The upper skin of a robot's hollow arm closes the box between two side plates, whose inner faces are 154 mm apart and whose edges will be cut to suit it. Measure from the shoulder axis, x toward the wrist, z up. At the shoulder the skin lands on a steel drum 146 mm in diameter. The wrist axis is at x = 570; there a round nose cover, 126 mm in diameter inside, laps 26 mm over the skin's end and takes two M3 screws 120 mm apart. Inside, a drive plate reaches 58 mm above the middle from x = 358 to the wrist and slides in from the nose. Bending in the arm is 225 N m at the shoulder and falls to about 50 at the wrist. Yearly need: 20.

The moment grows toward the shoulder, so the arm should too. The skin starts 63 mm above the middle at the nose, which leaves 2 mm over the drive plate, and rises at 4 degrees to 94 mm at x = 125. There one fold of 12 degrees turns it down, so that its inner face meets the drum at a tangent and can be welded along it. A single straight sheet would have made the arm shallower near the shoulder, where the load is high. I use 3 mm S235, laser-cut and folded, 154 mm wide to fit between the sides. Even with the full 225 N m at the shallowest depth, the skin carries 1.8 kN on 462 mm², or 4 MPa. Thickness is set by welding and by the two M3 threads, 15 mm from the end, which get six turns in 3 mm.

CAD program (build123d, mm):

```python
"""Arm top. The origin is on the shoulder axis, midway between the side plates; the wrist lies toward -x, y is up and z runs across the arm."""

import math
from collections import namedtuple
from build123d import *

Fold = namedtuple("Fold", "line t radius width")  # sheet that lies left of a line in XY, centred on z = 0
PX = (1, 0, 0)
PY = (0, 1, 0)
PZ = (0, 0, 1)


def sin(a):
    return math.sin(math.radians(a))


def cos(a):
    return math.cos(math.radians(a))


def tan(a):
    return math.tan(math.radians(a))


def polar(r, a, centre=(0, 0)):
    return centre[0] + r * cos(a), centre[1] + r * sin(a)


def heading(a, b):
    return math.degrees(math.atan2(b[1] - a[1], b[0] - a[0]))


def circle_of(d, count, start=0, centre=(0, 0)):
    return [polar(d / 2, start + k * 360 / count, centre) for k in range(count)]


def touch(point, r):
    """Where a line from a point at the upper left touches the top of a circle about the origin."""
    return polar(r, heading((0, 0), point) - math.degrees(math.acos(r / math.hypot(*point))))


ARM_L = 570
ARM_W = 160
ARM_T = 3
NOSE_R = 63
TAPER = 4
KNEE_X = -125
ARM_IN = ARM_W / 2 - ARM_T
NOSE = polar(NOSE_R, 90 + TAPER, (-ARM_L, 0))
KNEE = (KNEE_X, NOSE[1] + (KNEE_X - NOSE[0]) * tan(TAPER))
DRUM_D = 146
ARM_SKIN = Fold([touch(KNEE, DRUM_D / 2 + ARM_T), KNEE, NOSE], ARM_T, 3, 2 * ARM_IN)
NOSE_SCREW_AT = 15
NOSE_SCREW_YS = (-60, 60)
DOME_AT = 225
HATCH_D = 130
RIM_SCREWS = circle_of(177, 4, 45)


def at(x=0, y=0, z=0, to=PZ, along=None):
    """A place whose z axis points to `to`."""
    return Location(Plane((x, y, z), x_dir=along or (PY if abs(to[0]) > 1e-9 else PX), z_dir=to))


def on_fold(fold, flange, run, z=0):
    """A place on a flange of a folded sheet, so far along its line; its z axis points away from the sheet."""
    way = heading(*fold.line[flange:flange + 2])
    return at(*polar(run, way, fold.line[flange]), z, (sin(way), -cos(way), 0), (cos(way), sin(way), 0))


def drill(d, places, depth):
    """Holes that go in against the z axis of each place."""
    with Locations(*places):
        Cylinder(d / 2, depth, align=(Align.CENTER, Align.CENTER, Align.MAX), mode=Mode.SUBTRACT)


def outline(points, mode=Mode.ADD):
    turning = sum(a[0] * b[1] - b[0] * a[1] for a, b in zip(points, [*points[1:], points[0]]))
    Polygon(*(points if turning > 0 else points[::-1]), align=None, mode=mode)


def fold_turns(fold):
    """The heading of each flange, and the turn at each point of the line."""
    ways = [heading(a, b) for a, b in zip(fold.line, fold.line[1:])]
    return ways, [0, *((b - a + 180) % 360 - 180 for a, b in zip(ways, ways[1:])), 0]


def fold_section(fold):
    ways, turns = fold_turns(fold)
    back = [polar(fold.t / cos(turn / 2), way + 90 + turn / 2, p) for p, way, turn in zip(fold.line, [ways[0], *ways], turns)]
    with BuildSketch() as section:
        outline([*fold.line, *back[::-1]])
        for p, q, turn in list(zip(fold.line, back, turns))[1:-1]:
            for corner, outer in ((p, turn > 0), (q, turn < 0)):
                fillet(section.vertices().sort_by_distance((*corner, 0))[0], fold.radius + fold.t * outer)
    return section.sketch


SKIN_RUN = math.dist(KNEE, NOSE)
DOME_PLACE = on_fold(ARM_SKIN, 1, SKIN_RUN - DOME_AT)
NOSE_SCREWS = [on_fold(ARM_SKIN, 1, SKIN_RUN - NOSE_SCREW_AT, y) for y in NOSE_SCREW_YS]
hatch = False

with BuildPart() as skin:
    extrude(fold_section(ARM_SKIN), ARM_SKIN.width / 2, both=True)
    drill(3, NOSE_SCREWS, ARM_T)
    if hatch:
        drill(HATCH_D, [DOME_PLACE], ARM_T)
        drill(3, [DOME_PLACE * Pos(x, y) for x, y in RIM_SCREWS], ARM_T)

result = skin.part
```
